A blocked wheel puts 440 N mm on this gear, the last in a small robot's drive, which turns the wheel shaft at up to 366 rpm in grease. It goes onto a knurled shaft seat, 5.02 mm over the crests and 5 mm long, up to a 5.97 mm shoulder where a thrust shim bears on it, and a 12-tooth pinion drives it at 3:1 with module 0.5, 20° pressure angle, profile shift +0.3 and 12.0 mm centre distance. From the seat's free end, the pinion's teeth run from 0.9 mm below to 4.6 mm above, another gear passes 0.9 mm below, and the housing wall is 10 mm from the axis; the drives need 6,000 a year.

The 3:1 ratio gives 36 teeth, shifted by -0.3 to hold the 12.0 mm centre distance. At 18.7 mm outside diameter the gear clears the housing wall by 0.7 mm.

The tooth force is 440 / 9 = 49 N. The face is 5 mm wide, of which 4.6 mm meets the pinion, so a tooth sees about 60 MPa with a form factor of 0.35. Sintered steel carries that, and straight teeth on a plain disc come from the press without cutting.

The full 5 mm width also fills the seat, so the gear's face ends level with the shoulder and gives the shim a flat surface. Grip needs 440 / 2.5 = 176 N around the bore. The bore is reamed to 5 mm after sintering, with a 0.3 mm lead-in on the side that goes on first.

The model, in CadQuery:

```python
"""Output gear."""

from math import acos, cos, degrees, pi, radians, sin, tan
import cadquery as cq

KNURL_D = 5
LEAD_IN = 0.3
MODULE, PRESSURE_ANGLE, BACKLASH = 0.5, 20, 0.04
OUTPUT_N = 36
SMALL_SHIFT = 0.3
OUTPUT_W = 5


def polar(r, angle):
    return r * cos(radians(angle)), r * sin(radians(angle))


def spur(teeth, shift):
    """Involute outline with a tooth on +x; each flank is the arc through three points of its involute."""
    pitch, alpha = MODULE * teeth / 2, radians(PRESSURE_ANGLE)
    base, root, tip = pitch * cos(alpha), pitch - MODULE * (1.25 - shift), pitch + MODULE * (1 + shift)
    thick = MODULE * (pi / 2 + 2 * shift * tan(alpha)) - BACKLASH

    def half(r):
        roll = acos(min(base / r, 1))
        return degrees(thick / (2 * pitch) + tan(alpha) - alpha - tan(roll) + roll)

    start = max(base, root)
    middle = (start + tip) / 2
    step = 360 / teeth
    outline = cq.Workplane("XY").moveTo(*polar(root, -half(start)))
    for k in range(teeth):
        a = step * k
        if root < base:
            outline = outline.lineTo(*polar(base, a - half(base)))
        outline = (
            outline
            .threePointArc(polar(middle, a - half(middle)), polar(tip, a - half(tip)))
            .threePointArc(polar(tip, a), polar(tip, a + half(tip)))
            .threePointArc(polar(middle, a + half(middle)), polar(start, a + half(start)))
        )
        if root < base:
            outline = outline.lineTo(*polar(root, a + half(base)))
        outline = outline.threePointArc(polar(root, a + step / 2), polar(root, a + step - half(start)))
    return outline.close()


OUTPUT_WHEEL = (OUTPUT_N, -SMALL_SHIFT, OUTPUT_W, KNURL_D)


def gear_wheel(teeth, shift, width, bore):
    return (
        spur(teeth, shift)
        .extrude(width)
        .faces(">Z")
        .workplane()
        .cskHole(bore, bore + 2 * LEAD_IN, 90)
    )


result = gear_wheel(*OUTPUT_WHEEL)
```
